This plate rides on the four guide blocks of a ball-screw slide and carries the next axis. Three are used in each stage, 300 a year. Datum: centre of the underside, x along travel; mm.

- Guide blocks: centres x ±30, y ±42.5, 34 wide, M4 threads 6.5 deep on a 26 square. The blocks at y −42.5 have a reference edge at y −25.5, 5 high.
- Nut housing: 50 wide, top at height 13.5, M5 threads at x ±12, y ±20.
- The nut's flange, 48 wide, reaches height 13 beside the nut housing. At the motor end a bearing block, 60 wide up to height 3.5, is the hard stop, at 1,470 N.
- On top, by M6: a base (x ±25, y ±50) or foot (x ±25, y ±20), each on 6 mm dowels at x ±35; or an arm (x 0 and 50, y ±20) on dowels at y ±35.
- Limit flag: side y 60, M3 at x ±5, height 18.
- Load: 220 N and up to 25 N m both along and across the travel, in a dry laboratory.

One plate has to accept three different neighbours on top, so I give it a common hole pattern rather than three variants. It is milled from 6061-T6, 120 × 120 × 25, or 28 high with the pads underneath, which the stock must allow for, and anodised.

A channel 52 wide and 13.5 deep takes the nut housing and clears the nut's flange by 0.5. It is narrower than the bearing block, so the plate's end still meets the hard stop. It leaves a roof of 11.5, which the inner M6 rows tap right through; the outer rows are 12 deep beside it. The lands left on either side match the guide blocks.

Two pads, 3 high, lie against the reference edges of the blocks on one rail only. The other rail's blocks find their own place, so the rails don't fight each other. The channel wall keeps a rib over each pad.

The block screws are sunk 5, so M4 × 25 reaches 5 into the 6.5 threads. Both pairs of dowel holes are always reamed; the fitter presses dowels into the pair that the axis needs.

CAD program (FreeCAD, mm):

```python
"""Carriage."""

import FreeCAD as App
import Part
from FreeCAD import Vector

SLIDE_W = 120
EDGE = 0.5  # edge chamfers and lead-ins
SEAT_R = 4.5
STACK_DOWEL = (6, 14)
DOWEL_LEAD = 0.3
STACK_DOWELS = 70
RAIL_Y = 42.5
RAIL_SEAT_H = 14
DATUM_H, DATUM_W = 3, 4  # reference shoulders of the rails and the blocks
BLOCK_W = 34
BLOCK_H = 28
BLOCK_HOLES = 26
BLOCK_PITCH = 60
CARRIAGE_L, CARRIAGE_T, CARRIAGE_CORNER, CHANNEL_W, CHANNEL_H = 120, 25, 1.5, 52, 13.5
PAD_L, PAD_PITCH = 9, 83  # the carriage's two shoulders
PAD_Y = RAIL_Y - BLOCK_W / 2
CARRIAGE_UNDER = RAIL_SEAT_H + BLOCK_H
GRID, OUTER_ROW = 25, 50
INNER_ROW = 20
NUT_HOUSING_HOLES = (24, 40)
FLAG_T = 8
FLAG_TOP = 64
FLAG_HOLES = 10
PITCH = {2: 0.4, 2.5: 0.45, 3: 0.5, 4: 0.7, 5: 0.8, 6: 1}
CLEARANCE = {2.5: 2.9, 3: 3.4, 4: 4.5, 5: 5.5, 6: 6.6}
SEAT_D = {3: 6, 4: 7.5, 5: 9.5, 6: 11}
SINK = {3: 3.5, 4: 5, 5: 5.5, 6: 6.5}
REAM_STOCK, REAM_ROOM = 0.2, 1  # a reamed hole is drilled so much smaller and deeper
Y = Vector(0, 1, 0)
Z = Vector(0, 0, 1)


def bores(at, way, steps, top=0):
    """Stepped cylinders at each point; a step is a diameter and the depth of its floor."""
    tools = []
    for p in at:
        start = top
        for d, floor in steps:
            tools.append(Part.makeCylinder(d / 2, floor - start, p + way * start, way))
            start = floor
    return tools


def tapped(size, at, way, thread, through=False):
    """Tapped holes; a blind one is drilled two pitches deeper."""
    steps = [(size, thread)]
    if not through:
        steps.append((size - PITCH[size], thread + 2 * PITCH[size]))
    return bores(at, way, steps)


def bolt_holes(size, at, way, depth):
    """Clearance holes, counterbored for cap screws."""
    return bores(at, way, [(SEAT_D[size], SINK[size]), (CLEARANCE[size], depth)])


def press_holes(dowel, at, way):
    """Reamed H7; the dowels are pressed to their floor."""
    d, length = dowel
    depth = length / 2
    leads = [Part.makeCone(d / 2 + DOWEL_LEAD, d / 2, DOWEL_LEAD, p, way) for p in at]
    return leads + bores(at, way, [(d, depth), (d - REAM_STOCK, depth + REAM_ROOM)], DOWEL_LEAD)


def rims(shape, *levels):
    """The edges that lie at the given heights."""
    return [e for e in shape.Edges if any(all(abs(v.Z - z) < 1e-5 for v in e.Vertexes) for z in levels)]


def grid(xs, ys, z):
    return [Vector(x, y, z) for y in ys for x in xs]


def pair(apart, middle=0):
    return [middle - apart / 2, middle + apart / 2]


def cornered(length, width, corner):
    """A rectangle with cut corners."""
    x, y = length / 2, width / 2
    points = [
        Vector(-x + corner, -y, 0), Vector(x - corner, -y, 0),
        Vector(x, -y + corner, 0), Vector(x, y - corner, 0),
        Vector(x - corner, y, 0), Vector(-x + corner, y, 0),
        Vector(-x, y - corner, 0), Vector(-x, -y + corner, 0),
    ]
    return Part.Face(Part.makePolygon(points + points[:1]))


FLAG_SCREW_H = FLAG_TOP - FLAG_T / 2
GRID_ROW = [k * GRID for k in range(-2, 3)]
CARRIAGE_HOLES = dict(
    # guide blocks
    blocks=bolt_holes(4, grid([x for m in pair(BLOCK_PITCH) for x in pair(BLOCK_HOLES, m)], [y for m in pair(2 * RAIL_Y) for y in pair(BLOCK_HOLES, m)], CARRIAGE_T), -Z, CARRIAGE_T),
    # nut housing
    nut=bolt_holes(5, grid(*map(pair, NUT_HOUSING_HOLES), CARRIAGE_T), -Z, CARRIAGE_T - CHANNEL_H),
    # outer rows
    outer=tapped(6, grid(GRID_ROW, pair(2 * OUTER_ROW), CARRIAGE_T), -Z, 12),
    # inner rows
    inner=tapped(6, grid(GRID_ROW, pair(2 * INNER_ROW), CARRIAGE_T), -Z, CARRIAGE_T - CHANNEL_H, True),
    # dowels for a base or the foot
    along=press_holes(STACK_DOWEL, grid(pair(STACK_DOWELS), [0], CARRIAGE_T), -Z),
    # dowels for the arm
    across=press_holes(STACK_DOWEL, grid([0], pair(STACK_DOWELS), CARRIAGE_T), -Z),
    # limit flag
    flag=tapped(3, grid(pair(FLAG_HOLES), [SLIDE_W / 2], FLAG_SCREW_H - CARRIAGE_UNDER), -Y, 7),
)


def carriage_pads():
    """They lie against the reference edges of the two blocks on one rail."""
    pads = []
    for x in pair(PAD_PITCH):
        pad = Part.makeBox(PAD_L, DATUM_W, DATUM_H, Vector(x - PAD_L / 2, -PAD_Y, -DATUM_H))
        pads.append(pad.makeChamfer(EDGE, rims(pad, -DATUM_H)))
    return pads


def carriage_channel():
    """One wall keeps a rib over each pad."""
    length = PAD_PITCH - PAD_L
    pockets = []
    for x in (-PAD_PITCH, 0, PAD_PITCH):
        pocket = Part.makeBox(length, CHANNEL_W, CHANNEL_H, Vector(x - length / 2, -CHANNEL_W / 2, 0))
        corners = [e for e in pocket.Edges if abs(e.CenterOfMass.z - CHANNEL_H / 2) < 1e-5 and e.CenterOfMass.y < 0]
        pockets.append(pocket.makeFillet(SEAT_R, corners))
    low = DATUM_W - PAD_Y
    channel = Part.makeBox(CARRIAGE_L, CHANNEL_W / 2 - low, CHANNEL_H, Vector(-CARRIAGE_L / 2, low, 0))
    return channel.multiFuse(pockets).removeSplitter()


def make_carriage():
    carriage = cornered(CARRIAGE_L, SLIDE_W, CARRIAGE_CORNER).extrude(Vector(0, 0, CARRIAGE_T))
    carriage = carriage.makeChamfer(EDGE, rims(carriage, 0, CARRIAGE_T))
    carriage = carriage.cut(carriage_channel())
    carriage = carriage.multiFuse(carriage_pads()).removeSplitter()
    return carriage.cut([tool for tools in CARRIAGE_HOLES.values() for tool in tools]).removeSplitter()


result = make_carriage()
Part.show(result)
```
